A walking robot's hip is a box of two upright side plates round two servos. This is the side away from the servo horns; six a year, indoors. Datum: waist axis at the height of the lift axis; x outward, z up, mm.
- M3 screws from the cross members: (13.8, −12.2), (−38.6, −5), (15.5, 6), (15.5, −30.5).
- The lift servo's case, 19.8 wide, passes through at x = 30, from z = −30.5 to 10.1.
- A fitting on that servo's floor begins 3.3 outside the cross members' ends.
- Deck arms, 24 wide, end at x = 12. They lie above z = 14 and below z = −34, and the hip swings ±75° between them.
- A thigh spacer circles the lift axis (30, 0), its corners at radius 39.2. Another stops at x = 43.3.
- Load: half of a 1.3 N m bending moment between the servos.

Only 3.3 mm is free outside the cross members, so the plate is 3 mm polycarbonate, drilled and routed from sheet.

The outer end is a 32 mm wide frame round the lift servo, with 0.25 mm of play in its window. It ends at x = 43, just short of the stopped spacer. Its lower edge is cut to a 38.4 mm radius about the lift axis, 0.8 mm inside the circling one. The tail runs in to x = −42 for the far screw, with its top at z = 10, 4 mm under the deck arm.

One triangular window lightens the tail. It leaves strips about 8 and 7 mm wide, some 31 mm apart at the outer end, where the moment is greatest. Half the moment puts 0.65 / 0.031 = 21 N in each, under 2 MPa.

The servo cut-out is the standard one. Its lead notch and four ear holes have no use on this side.

The model, in FreeCAD:

```python
"""Hip pivot plate, drawn flat: x outward and y up from the waist axis at the height of the lift axis; z = 0 lies on the cross members' ends."""

import FreeCAD as App
import Part
from FreeCAD import Vector
import math

HIP_L = 30  # waist to lift axis
PLATE_T = 3  # yellow polycarbonate
M3_CLEAR = 3.3
CORNER_R = 1.6  # inside corners left by the cutter
FORK_GAP = 48  # between the decks, and between the thigh plates
SERVO_L = 40.6
SERVO_W = 19.8
SERVO_NEAR = 10.1  # output axis to the near end
SERVO_MID = SERVO_NEAR - SERVO_L / 2
EAR_PITCH = (48, 10)  # standard servo mounting pattern
EAR_HOLES = [(SERVO_MID + i * EAR_PITCH[0] / 2, j * EAR_PITCH[1] / 2) for i in (1, -1) for j in (1, -1)]
HORN_TOP = 16
WINDOW_PLAY = 0.5
LEAD_NOTCH = (5.4, 5)  # deep, wide: the grommet passes with its lead bent up on two diameters
FRAME_HALF = 13  # lift axis to the frame's outer edge
HIP_TOP = 10
CROWN = 19  # top of a frame above its servo's axis
HIP_KEEL = 38.4  # radius about the lift axis that the lower thigh spacer passes, wherever the servo sits in its window
HIP_POST = 11  # inner edge of the lift servo's frame
HIP_TAIL = -42
HIP_SPACERS = [(15.5, 6), (15.5, -30.5)]
PIVOT_SIDE_TAIL = [(HIP_TAIL, -9), (-23, -9), (HIP_POST, -31)]
PIVOT_SIDE_WINDOW = [(8, 2), (-27, 2), (8, -21)]
FRONT_BAR = dict(ear=0, end=(0, -10.2))
TAIL_BAR = dict(ear=2.2, end=(-2.2, -3))
UPPER_UNDER = 14  # underside of the upper deck
WAIST_EARS = UPPER_UNDER - HORN_TOP
BAR_XS = [x - bar["ear"] for (x, _), bar in zip(EAR_HOLES[::2], (FRONT_BAR, TAIL_BAR))]
HIP_SCREWS = [*[(x + bar["end"][0], WAIST_EARS + bar["end"][1]) for x, bar in zip(BAR_XS, (FRONT_BAR, TAIL_BAR))], *HIP_SPACERS]


def outline(points, radius=CORNER_R):
    """A polygon with rounded corners."""
    corners = [Vector(x, y, 0) for x, y in points]
    shape = Part.Face(Part.makePolygon(corners + corners[:1])).extrude(Vector(0, 0, PLATE_T))
    return shape.makeFillet(radius, [e for e in shape.Edges if e.BoundBox.ZLength > PLATE_T / 2])


def rounded_rectangle(x, length, width):
    """A rectangle with rounded corners, centred on (x, 0)."""
    dx, dy = length / 2, width / 2
    return outline([(x - dx, -dy), (x + dx, -dy), (x + dx, dy), (x - dx, dy)])


def screw_holes(points):
    """M3 clearance holes."""
    return [Part.makeCylinder(M3_CLEAR / 2, PLATE_T, Vector(x, y, 0)) for x, y in points]


def servo_seat():
    """Window, lead notch and four ear holes of a standard servo."""
    window = rounded_rectangle(SERVO_MID, SERVO_L + WINDOW_PLAY, SERVO_W + WINDOW_PLAY)
    notch = rounded_rectangle(SERVO_NEAR, 2 * LEAD_NOTCH[0], LEAD_NOTCH[1])
    return [window.fuse(notch), *screw_holes(EAR_HOLES)]


def hip_side(tail, windows):
    """A side of the hip: the lift servo's frame, and a tail beside the waist servo."""
    outer, inner = HIP_L + FRAME_HALF, HIP_L - FRAME_HALF
    keel = -math.sqrt(HIP_KEEL**2 - FRAME_HALF**2)
    blank = outline([(outer, keel - 6), (outer, CROWN - 5), (outer - 5, CROWN), (inner + 3, CROWN),
                     (HIP_POST + 2, HIP_TOP), (HIP_TAIL, HIP_TOP), *tail, (HIP_POST, keel - 6)], 3)
    length, width = -2 * HIP_TAIL + 2, 2 * (FORK_GAP - UPPER_UNDER) - 2
    limits = Part.makeCylinder(HIP_KEEL, PLATE_T, Vector(HIP_L, 0, 0)).fuse(
        Part.makeBox(length, width, PLATE_T, Vector(-length / 2, -width / 2, 0)))
    side = blank.common(limits.removeSplitter())

    lift = App.Placement(Vector(HIP_L, 0, 0), App.Rotation(Vector(0, 0, 1), 90))
    seat = [s.transformed(lift.toMatrix()) for s in servo_seat()]
    for cutter in [outline(w) for w in windows] + seat + screw_holes(HIP_SCREWS):
        side = side.cut(cutter)
    return side.removeSplitter()


result = hip_side(PIVOT_SIDE_TAIL, [PIVOT_SIDE_WINDOW])
Part.show(result)
```
